- Ties a sheet-metal radar bracket to the level crossbar of a drone's landing gear. Two saddles share one bracket, 30 mm apart between centres.
- Datum: the crossbar's axis. The bar is a tube of 19.05 mm diameter.
- The bracket lies flat against the underside of the tube. It is 1.9 mm thick and has 3.3 mm holes 14.5 mm either side of the axis, for 2.9 x 9.5 mm thread-forming screws from below.
- A separate screw already stops the bracket from turning on the bar.
- Load: radars of about 0.2 kg, with vibration and hard landings.
- Mud, water and spray.
- 8,000 a year.

The bracket touches the tube from below, so the saddle only has to pull the two together from above. It is an arch over the bar, about 3 mm thick and 12 mm long, with a screw post on each side.

Its feet end 0.5 mm above the bracket. Without that gap the screws would draw the feet down on the sheet and leave the tube loose.

The screws reach 7.6 mm past the sheet, and the posts have blind pilots of 2.5 mm, 10 mm deep. Being blind, they keep mud off the threads.

Glass-filled nylon is stiff enough to keep its grip and doesn't corrode. The throat opens straight downward with a little draft, so one core forms it together with both pilots, and the mould needs no slides.

The part in CadQuery (millimetres):

```python
"""Radar saddle."""

from math import radians, tan
import cadquery as cq

DRAFT = 1
BORE_DRAFT = 0.6
PILOT_D = 2.4
GEAR_D = 19.05
FITTING_R = 12.6
SADDLE_SCREW_Y = 14.5


def slope(angle):
    return tan(radians(angle))


def flared(width, length, depth):
    """A rectangular block going down from z = 0, widening by the draft as it goes."""
    grow = 2 * depth * slope(DRAFT)
    return (
        cq.Workplane("XY")
        .rect(width, length)
        .workplane(offset=-depth)
        .rect(width + grow, length + grow)
        .loft(ruled=True)
    )


SADDLE_FOOT = 0.5 - GEAR_D / 2


def saddle_throat():
    bore = cq.Workplane("YZ").circle(GEAR_D / 2).extrude(40, both=True)
    return bore.union(flared(80, GEAR_D, 12))


foot = SADDLE_FOOT
screws = [(0, k * SADDLE_SCREW_Y) for k in (-1, 1)]
boss_height = 3 - foot

arch = (
    cq.Workplane("XY")
    .polyline([(-6.5, 0), (-6, FITTING_R), (6, FITTING_R), (6.5, 0)])
    .close()
    .revolve(180, (0, 0, 0), (1, 0, 0))
)
bosses = (
    cq.Workplane("XY", origin=(0, 0, foot))
    .pushPoints(screws)
    .circle(7 / 2 + boss_height * slope(DRAFT))
    .extrude(boss_height, taper=DRAFT)
)
pilots = (
    cq.Workplane("XY", origin=(0, 0, foot))
    .pushPoints(screws)
    .circle((PILOT_D + 0.1) / 2)
    .extrude(10, taper=BORE_DRAFT)
)

result = (
    arch
    .union(flared(12, 2 * FITTING_R, -foot))
    .union(bosses)
    .cut(saddle_throat())
    .cut(pilots)
)
```
